The keel is the main spring of a prosthetic foot, between ankle coupling and sole. Datum: floor under the ankle, x to the heel, z up, in mm. The coupling sits on a face centred at x = -0.7, z = 100.5, falling 6° to the rear. It has a 50 base trimmed to 45 wide, a 17 pilot 8.5 long, a 4 dowel 16 toward the toe, and an M12 bolt from below with a 24 washer. Two sole plates lie below, 2 apart. Their tops run through (-168, 7.1), (-113, 4.0), (-72, 9.2), then rise at 11.3° as far as x = -43, where they begin to curve down to the heel; urethane bonds them on, 2.5 thick up to there and about 8 where it ends, at x = -17. Caps bind the toes forward of x = -120: 8.6 thick there over both leaves, each face closing by 1.5°, 6 between toes, 64 wide in all, 21 at the tip. Proof load 2,065 N up at x = -113; every step brings 1,230 N. The foot must follow a 10° cross slope. Wet; 150 yearly.

Load enters 113 mm ahead of the ankle and has to come back over it, with spring on the way. A C does that: forward leaf, curved back, top arm. The open front also lets a spanner reach the bolt.

The back bends most. At about 14.3 mm thick and 43 mm net width, the proof load gives 2,065 x 153 / 1,465 mm³ = 216 MPa as a straight beam. The inner curve adds a quarter or more. 7075-T6 yields at 503 MPa and mills from block without moulds, which suits 150 a year.

For the cross slope each side must bend by itself. A 2 mm split runs from the toes round the C and out into the bolt's hole, so it has no end in bending metal. The halves meet only in front of the bolt, in the 14 mm arm.

The pilot bore is 9 mm deep, 0.5 more than the pilot, so the base seats on the arm's face. Toward the toe the leaf thins to about 3 mm at the cap's edge and 1.8 mm at the tip.

The part in build123d (millimetres):

```python
"""Keel. Main spring."""

import math
from build123d import *

ANKLE_HEIGHT = 107
LEAN = 6  # the bare foot leans back until a shoe lifts its heel
LEG = Location((0, 0, ANKLE_HEIGHT), (0, LEAN, 0))
ARM_TOP, ARM_T = -6.5, 14
PILOT_D = 17
PILOT_PLAY = 0.15
PILOT_ROOM = 9
BOLT_HOLE = 13
DOWEL_X = -16
DOWEL_HOLE = 4.1
TOE_X, HEEL_X, SEAM_X, SEAM_Z = -168, 52, -120, 5.4
TOE_RISE, TOE_TAPER, TOE_T = 3.5, 1.5, 4.3
BALL_X, BALL_R = -113, 50
ARCH_X, ARCH_Z, ARCH_R, ARCH_SLOPE = -72, 10.4, 200, 11.3
BOND_T = 2.5
NOSE_R = 26
KEEL_BACK, KEEL_BACK_R = (51, 44), (29, 26)  # outside of the C: lower and upper corner
KEEL_THROAT, KEEL_THROAT_R = (35.5, 31), (19, 16)  # inside of the C
INSTEP = [(-74, 17.7, ARCH_R), (-40, 29, 120), (KEEL_THROAT[0], 47.7, KEEL_THROAT_R[0])]
FOOT_W = 64
KEEL_W = 45
TOE_PLAN = [(TOE_X, 10.5, 12), (-141, FOOT_W / 2, 55)]
MIDFOOT = (-80, FOOT_W / 2, 300)
KEEL_PLAN = [MIDFOOT, (20, KEEL_W / 2, 100)]
SPLIT_W, TOE_GAP, TOE_GAP_X = 2, 6, -104  # the split parts sole and bond from end to end
THROUGH = 200
LEAD_IN = 0.5
TOP = (Align.CENTER, Align.CENTER, Align.MAX)


def tan(degrees):
    return math.tan(math.radians(degrees))


def outline(corners):
    """A flat face through corners (x, y) or (x, y, radius)."""
    with BuildSketch() as sketch:
        with BuildLine():
            FilletPolyline([c[:2] for c in corners], radius=[c[2] if len(c) > 2 else 0 for c in corners], close=True)
        make_face()
    return sketch.sketch


def both_sides(half):
    """A whole outline from the corners of one side."""
    return [*half, *[(x, -y, *rest) for x, y, *rest in reversed(half) if y]]


def lead_in(d):
    """The chamfer at the mouth of a bore that runs down from z = 0."""
    with BuildPart() as cone:
        Cone(d / 2, d / 2 + LEAD_IN, LEAD_IN, align=TOP)
    return cone.part


def toe_z(x, face):
    """Height of the toe's top (1), bond line (0) or underside (-1)."""
    along, out = math.radians(TOE_RISE), face * TOE_T
    return SEAM_Z + out * math.cos(along) + (SEAM_X + out * math.sin(along) - x) * tan(TOE_RISE - face * TOE_TAPER)


def toe_line(face):
    return [(TOE_X, toe_z(TOE_X, face), 0), (BALL_X, toe_z(BALL_X, face), BALL_R)]


def arch_z(x, face=1):
    """Height of the bond's top (1), middle (0) or underside (-1) behind the arch; the keel's underside runs on from its top."""
    return ARCH_Z + (x - ARCH_X) * tan(ARCH_SLOPE) + face * BOND_T / 2 / math.cos(math.radians(ARCH_SLOPE))


def arm_z(x, level):
    """Height of a face of the top arm."""
    return ANKLE_HEIGHT + level / math.cos(math.radians(LEAN)) - x * tan(LEAN)


def bond_slopes():
    """Rise in degrees of the toe, the ball and the arch."""
    return -TOE_RISE, math.degrees(math.atan2(ARCH_Z - toe_z(BALL_X, 0), ARCH_X - BALL_X)), ARCH_SLOPE


def bond_line(face):
    """Corners of the bond's top (1) or underside (-1), from the toe to the arch."""
    out, slopes = face * BOND_T / 2, [math.radians(slope) for slope in bond_slopes()]
    corners = [(TOE_X, toe_z(TOE_X, 0) + out / math.cos(slopes[0]), 0)]
    for (x, z, radius), before, after in zip((toe_line(0)[1], (ARCH_X, ARCH_Z, ARCH_R)), slopes, slopes[1:]):
        mean, reach = (before + after) / 2, out / math.cos((after - before) / 2)
        corners.append((x - reach * math.sin(mean), z + reach * math.cos(mean), radius - out))
    return corners


def keel_profile():
    nose = [(LEG * Pos(-NOSE_R, 0, level)).position for level in (ARM_TOP, ARM_TOP - ARM_T)]
    return [
        *bond_line(1),
        (KEEL_BACK[0], arch_z(KEEL_BACK[0]), KEEL_BACK_R[0]), (KEEL_BACK[1], arm_z(KEEL_BACK[1], ARM_TOP), KEEL_BACK_R[1]),
        *[(p.X, p.Z, 0) for p in nose],
        (KEEL_THROAT[1], arm_z(KEEL_THROAT[1], ARM_TOP - ARM_T), KEEL_THROAT_R[1]), *reversed(INSTEP), *reversed(toe_line(1))]


def toe_gap():
    """The split opens between the toes, to let the caps in."""
    return both_sides([(TOE_X - 5, TOE_GAP / 2), (SEAM_X + 1, TOE_GAP / 2), (TOE_GAP_X, SPLIT_W / 2)])


def arm_outline():
    """The top arm from above: parallel sides and a round nose."""
    with BuildSketch() as sketch:
        Circle(NOSE_R)
        Rectangle(FOOT_W, FOOT_W, align=(Align.MIN, Align.CENTER))
        Rectangle(THROUGH, KEEL_W, mode=Mode.INTERSECT)
    return sketch.sketch


def keel_outline():
    """The keel from above, without its split."""
    return outline(both_sides([*TOE_PLAN, *KEEL_PLAN, (HEEL_X, KEEL_W / 2)]))


arm = Plane(LEG * Pos(0, 0, ARM_TOP))
with BuildPart() as keel:
    extrude(Plane.XZ * outline(keel_profile()), amount=FOOT_W, both=True)
    extrude(keel_outline(), amount=THROUGH, both=True, mode=Mode.INTERSECT)
    with BuildSketch(arm.offset(1)):  # round nose of the top arm
        Rectangle(2 * FOOT_W, 2 * FOOT_W)
        add(arm_outline(), mode=Mode.SUBTRACT)
    extrude(amount=-ARM_T - 2, mode=Mode.SUBTRACT)
    with BuildSketch(Plane(LEG * Rot(90, 0, 0))):  # split, from the toes round the C and out into the bolt's hole
        Rectangle(3 * THROUGH, 3 * THROUGH)
        with Locations((0, ARM_TOP - ARM_T / 2)):
            Rectangle(2 * NOSE_R, 2 * ARM_T, align=(Align.MAX, Align.CENTER), mode=Mode.SUBTRACT)
    extrude(amount=SPLIT_W / 2, both=True, mode=Mode.SUBTRACT)
    extrude(outline(toe_gap()), amount=INSTEP[0][1], both=True, mode=Mode.SUBTRACT)
    with BuildSketch(arm):  # bolt and dowel holes
        Circle(BOLT_HOLE / 2)
        with Locations((DOWEL_X, 0)):
            Circle(DOWEL_HOLE / 2)
    extrude(amount=-ARM_T - 1, mode=Mode.SUBTRACT)
    with Locations(arm):
        Cylinder((PILOT_D + PILOT_PLAY) / 2, PILOT_ROOM, align=TOP, mode=Mode.SUBTRACT)
        add(lead_in(PILOT_D + PILOT_PLAY), mode=Mode.SUBTRACT)

result = keel.part
```
